A robot's turning column is stopped by a loose upright pin that is pushed along a straight track, so that the column can turn past 180°. This part keeps the pin upright and ends its travel.

- Pin: 50 mm shank; below it a head 100 mm across and 17.5 thick, which must stay captive.
- Travel: 111 mm each way from the middle.
- Seats: two posts, 84 × 40 mm on top, centred 186 mm either side of the middle along the track. Each has two M16 threads, 20 mm either side of the track's centre line. The track's floor lies 18 mm below the post tops.
- Room: 108 mm across the track, 35 mm above the posts; only screw heads over the posts may stand higher.
- Load: slow overruns, again and again. A full-speed hit of 4.5 kJ may ruin the part, which is then replaced.
- Greased, exposed to spray; 400 a year.

A flat bridge over the track does both jobs: its slot guides the shank, and its underside traps the head. It is laser-cut from 25 mm S355 plate, so a replacement after a crash is cheap.

The slot is 51 mm wide, which gives the shank 0.5 mm each side, and 272 mm long, which is 222 mm of travel plus the shank. At 104 mm wide, the plate leaves a rail of 26.5 mm on each side. The head reaches 24.5 mm under each rail, so a tipped pin can't pull out. In a crash the rails bend up and take part of the energy.

Beyond each end of the slot there are 70 mm of solid plate with two 17.5 mm holes for M16 screws. The edges are brushed, and the piece is blackened and greased. Paint would be scraped off by the pin.

The model, in build123d:

```python
"""Pin guide."""

import math
from collections import namedtuple
from build123d import *

STOCK = 3  # machining stock on castings
LEAD = 0.8  # lead-in chamfer
BREAK, BRUSHED = 0.5, 0.3  # by which cut edges are broken where a hand meets them: by a chamfer mill, and on the deburring brush
CLEARANCE = {3: 3.4, 4: 4.5, 5: 5.5, 6: 6.6, 8: 9, 10: 11, 12: 13.5, 16: 17.5, 24: 26}
Holes = namedtuple("Holes", "name at spots d depth pitch through ream", defaults=(0, False, False))
Post = namedtuple("Post", "name at d depth outer")  # a spigot, cut from its end
Ledge = namedtuple("Ledge", "name at d outer height")  # the back of a flange, cut from its other side
Groove = namedtuple("Groove", "name at d width")  # in a bore, below the plane
Flat = namedtuple("Flat", "name at width height above radius", defaults=(STOCK + 3, 10))
Notch = namedtuple("Notch", "name at length depth", defaults=(2,))  # a V of 90 degrees along the plane's x axis
Mouths = namedtuple("Mouths", "name at spots d")  # of holes, countersunk to break their edges


def top(z, x=0, y=0):
    return Plane((x, y, z), x_dir=(1, 0, 0), z_dir=(0, 0, 1))


def front(x, y=0, z=0):
    return Plane((x, y, z), x_dir=(0, 1, 0), z_dir=(1, 0, 0))


def both(places):
    return [(x, side * y) for x, y in places for side in (1, -1)]


def corners(x, y):
    return both([(x, y), (-x, y)])


def cleared(name, at, spots, size, depth):
    return Holes(name, at, spots, CLEARANCE[size], depth, through=True)


def pilot_d(holes):
    return round(holes.d - holes.pitch + 0.001, 1)


def drill_depth(holes):
    return holes.depth + (0 if holes.through else 3 * holes.pitch)


def face_of(points, radius=0):
    """A closed outline; a point's third number is its own corner radius."""
    face = Face(Wire.make_polygon([p[:2] for p in points]))
    for p in points:
        if r := p[2] if len(p) > 2 else radius:
            face = face.fillet_2d(r, [min(face.vertices(), key=lambda v: math.dist((v.X, v.Y), p[:2]))])
    return face if face.normal_at().Z > 0 else -face


def oblong(width, height, radius=0, x=0, y=0):
    return face_of([(x + u * width / 2, y + v * height / 2) for u, v in ((1, 1), (-1, 1), (-1, -1), (1, -1))], radius)


def slot(length, width, x=0):
    with BuildSketch(mode=Mode.PRIVATE) as sketch:
        with Locations((x, 0)):
            SlotOverall(length, width)
    return sketch.face()


def spun(profile, at=Plane.XY):
    """A half section of (radius, height) points, turned about the plane's normal."""
    return Solid.revolve(face_of(profile).moved(Plane.XZ.location), 360, Axis.Z).moved(at.location)


def pad(face, z0, z1, at=Plane.XY, mode=Mode.ADD):
    faces = face if isinstance(face, list) else [face]
    extrude([f.moved(at.offset(z0).location) for f in faces], z1 - z0, dir=at.z_dir, mode=mode)


def hole_section(h):
    if h.through:
        return [(0, 0.5), (h.d / 2, 0.5), (h.d / 2, -h.depth - 0.5), (0, -h.depth - 0.5)]
    r, deep = pilot_d(h) / 2 if h.pitch else h.d / 2, drill_depth(h)
    thread = [(h.d / 2, -h.depth), (r, -h.depth)] if h.pitch else []
    return [(0, 0.5), (h.d / 2, 0.5), *thread, (r, -deep), (0, -deep - r * math.tan(math.radians(31)))]


def led_in(s, k):
    """The first bore of a seat has a lead-in, and so has each one under a wide shoulder."""
    return s.lead > 0 and (k == 1 or k > 1 and s.steps[k - 1][0] - s.steps[k][0] > 14)


def seat_section(s):
    points, level = [(0, s.above)], s.above
    for k, (d, depth) in enumerate(s.steps):
        points += [(d / 2 + s.lead, level), (d / 2, level - s.lead)] if led_in(s, k) else [(d / 2, level)]
        level = -depth
        points.append((d / 2, level))
    return [p for p, q in zip(points, points[1:] + [(0, level)]) if math.dist(p, q) > 1e-6] + [(0, level)]


def cutters(f):
    if isinstance(f, Flat):
        return [Solid.extrude(oblong(f.width, f.height, f.radius), (0, 0, f.above)).moved(f.at.location)]
    if isinstance(f, Notch):
        return [Solid.extrude(face_of([(0, -f.depth), (f.depth + 1, 1), (-f.depth - 1, 1)]).moved(front(-f.length / 2).location), (f.length, 0, 0)).moved(f.at.location)]
    if isinstance(f, Post):
        return [spun([(f.d / 2 - LEAD - 1, 1), (f.d / 2, -LEAD), (f.d / 2, -f.depth), (f.outer / 2, -f.depth), (f.outer / 2, 1)], f.at)]
    if isinstance(f, Groove):
        return [spun([(0, 0), (f.d / 2, 0), (f.d / 2, -f.width), (0, -f.width)], f.at)]
    if isinstance(f, Ledge):
        return [spun([(f.d / 2, 0), (f.outer / 2, 0), (f.outer / 2, f.height), (f.d / 2, f.height)], f.at)]
    if isinstance(f, Mouths):
        tool = spun([(0, 1), (f.d / 2 + BREAK + 1, 1), (f.d / 2 - 1, -BREAK - 1), (0, -BREAK - 1)])
    else:
        tool = spun(hole_section(f) if isinstance(f, Holes) else seat_section(f))
    return [tool.moved(f.at.location * Pos(x, y)) for x, y in f.spots]


def machine(*features):
    """Cuts the faces and seats, then the holes."""
    for drilled in (False, True):
        if tools := [tool for f in features if isinstance(f, Holes) == drilled for tool in cutters(f)]:
            add(tools, mode=Mode.SUBTRACT)


TRAIL_D = 50
TRAIL_STROKE = 111
GUIDE_W = 104
GUIDE_Y = 186
GUIDE_POST = (84, 40)
GUIDE_SPOTS = corners(20, GUIDE_Y)
Sheet = namedtuple("Sheet", "t flat bends holes", defaults=((), ()))
K_FACTOR = 0.38


def allowance(t, angle):
    return math.radians(abs(angle)) * (t + K_FACTOR * t)


def pierced(face, *cutouts):
    return Face(face.outer_wire(), [c.outer_wire() for c in cutouts])


def cut_edges(t):
    """Where the narrow faces that the laser leaves meet the two sides of a sheet."""
    narrow = faces().filter_by(lambda face: 2 * face.area < t * sum(edge.length for edge in face.edges()))
    sides = (faces() - narrow).edges()
    return [edge for edge in narrow.edges() if edge in sides]


def fold(sheet, brushed=False):
    """brushed: a blank that is too large to tumble has its edges broken on the deburring brush."""
    t = sheet.t
    strip = lambda x0, x1: (sheet.flat & oblong(abs(x1 - x0), 4000, x=(x0 + x1) / 2)).faces()
    ends = []
    for side in (1, -1):
        bends = [(x, angle) for x, angle in sheet.bends if x * side > 0]
        edges = [x - side * allowance(t, angle) / 2 for x, angle in bends] + [side * 2000]
        ends.append((side, bends, edges))
    pad(list(strip(ends[0][2][0], ends[1][2][0])), 0, t)
    for side, bends, edges in ends:
        place = Location()
        for (x, angle), start, stop in zip(bends, edges, edges[1:]):
            zone = Compound(strip(start, 2 * x - start)).bounding_box()
            centre = Vector(start, 0, 2 * t if angle > 0 else -t)
            axis = Axis(centre, (0, -side * math.copysign(1, angle), 0))
            add(Solid.revolve(oblong(zone.size.Y, t, 0, zone.center().Y, t / 2).moved(front(start).location), abs(angle), axis).moved(place))
            place = place * Pos(centre) * Rot(0, -side * angle, 0) * Pos(-centre) * Pos(2 * (start - x), 0)
            pad(list(strip(2 * x - start, stop)), 0, t, Plane(place))
    if brushed:
        chamfer(cut_edges(t), BRUSHED)
    machine(*sheet.holes)


GUIDE = Sheet(25, pierced(oblong(GUIDE_W, 2 * GUIDE_Y + GUIDE_POST[1], 10), slot(2 * TRAIL_STROKE + TRAIL_D, TRAIL_D + 1).moved(Rot(0, 0, 90))),
              holes=[cleared("guide screws", top(25), GUIDE_SPOTS, 16, 25)])

with BuildPart() as guide:
    fold(GUIDE, brushed=True)

result = guide.part
```
